Design the driven pulley for the base and shoulder reducers of a robot arm; both take the same one, so 600 a year.

Zero is the end face of the reducer's hollow input shaft, outwards positive. The shaft is 47 mm outside and 36 inside, with six M3 threads, 4.5 deep, on a 41.5 mm circle. It stands free for 3 mm. The pulley reaches out through a fixed 54 mm hole that ends at +16, and M5 screw heads around it, the nearest on a 72 mm circle, rise to +21. The belt is HTD 5M, 15 mm wide, with its middle at +30. It comes from a flanged 30-tooth motor pulley, and this one needs 36 teeth. A cover closes the space at +45. In the base, a cable tube of 34 mm, which turns only slowly, with the arm, passes through the middle to +41.5.

Peak torque is 4.7 N m, top speed about 4,500 rpm. It runs dry, inside a sealed housing.

The belt has to run beyond the screw heads, so the pulley is a long sleeve with its teeth at the far end. Peak belt pull is only 4.7 / 0.0286 = 164 N, so aluminium will do. I saw it from toothed 6061-T6 bar and turn the rest, which saves cutting teeth.

The teeth run from +20.5 to +39.5: 19 mm for a 15 mm belt. They need no flanges, as the motor pulley guides the belt. Behind them the sleeve is turned to 51 mm, 1.5 mm clear of the 54 mm hole all round.

A skirt, 2 mm deep and 47.06 mm inside, centres the pulley on the shaft. The 36 mm bore continues the shaft's and keeps 1 mm from the cable tube.

Six screws go through a floor at +26.5. M3 x 30 then gets 3.5 mm of thread. Their heads lie in a 47.8 mm well under the teeth, which leaves 2 mm of metal below the tooth grooves.

The model, in CadQuery:

```python
"""Main pulley."""

import math
import cadquery as cq

PILOT_PLAY = 0.06  # on the diameter, about that of H7/f7; here it is added to the skirt's bore
CLEAR = {2.5: 2.9, 3: 3.4, 4: 4.5, 5: 5.5}
HEAD = {2.5: 4.5, 3: 5.5, 4: 7, 5: 8.5}  # ISO 4762

# the reducer's shaft
bore = 36 / 2
drive = (47, 41.5, 6)  # the pulley's end of the shaft: diameter, bolt circle, M3 screws

# the belt, and the groove that its pulleys have
pitch = 5
land = 0.572
groove = (1.56, 2.16, 0.48)  # HTD: radius, depth, radius of the teeth's edges
face = 19  # of a pulley without flanges

large = 36  # teeth of the reducer's pulley
reach = 30  # from the reducer's shaft end to the middle of the belt
floor = 26.5  # and to the heads of the pulley's screws

PULLEY_SKIRT = 2  # over the shaft's end
GROOVE_OPENING = 0.02  # between the arcs of a groove and of its edges; it leaves short flanks that each lean out by about 7 degrees

tip = large * pitch / math.tau - land  # the radius over the teeth
low, high = reach - face / 2, reach + face / 2


def swung(at, angle):
    """A point of a plane, turned anticlockwise about the origin."""
    a = math.radians(angle)
    return at[0] * math.cos(a) - at[1] * math.sin(a), at[0] * math.sin(a) + at[1] * math.cos(a)


def toothed_outline():
    """Round grooves with rounded edges, the first on the x axis."""
    radius, depth, edge = groove
    y = radius + edge + GROOVE_OPENING
    x = math.sqrt((tip - edge) ** 2 - y**2)  # the edge's centre is at (x, -y)
    middle = tip - depth + radius  # the groove's centre, on the x axis

    # directions from the edge's centre to the ends of its arc
    first = -math.pi / large
    last = math.atan2(y, middle - x) - math.acos((radius + edge) / math.hypot(middle - x, y))

    half = [(x + edge * math.cos(a), -y + edge * math.sin(a)) for a in (first, (first + last) / 2, last)]
    half.append((middle - radius * math.cos(last), -radius * math.sin(last)))
    points = half + [(tip - depth, 0)] + [(px, -py) for px, py in reversed(half)]

    line = cq.Workplane("XY")
    for k in range(large):
        p = [swung(at, 360 * k / large) for at in points]
        line = line.lineTo(*p[0]) if k else line.moveTo(*p[0])
        line = (
            line.threePointArc(p[1], p[2])
            .lineTo(*p[3])
            .threePointArc(p[4], p[5])
            .lineTo(*p[6])
            .threePointArc(p[7], p[8])
        )
    return line.close()


def pulley_section():
    """What is turned of the toothed bar."""
    shaft, well = drive[0] / 2, (drive[1] + HEAD[3]) / 2 + 0.4
    neck, beyond = min(shaft + 2, round(tip - groove[1] - 0.15, 1)), math.ceil(tip + 0.5)
    skirt, chamfer = shaft + PILOT_PLAY / 2, 0.3
    return [
        (well, high),
        (beyond, high),
        (beyond, low),
        (neck, low),
        (neck, -PULLEY_SKIRT),
        (skirt + chamfer, -PULLEY_SKIRT),
        (skirt, -PULLEY_SKIRT + chamfer),
        (skirt, 0),
        (bore, 0),
        (bore, floor),
        (well, floor),
    ]


pulley = cq.Workplane("XZ").polyline(pulley_section()).close().revolve(360, (0, 0), (0, 1))
pulley = pulley.intersect(toothed_outline().extrude(high + 1, both=True))
pulley = pulley.cut(
    cq.Workplane("XY")
    .polarArray(drive[1] / 2, 0, 360, drive[2])
    .circle(CLEAR[3] / 2)
    .extrude(floor)
)

result = pulley
```
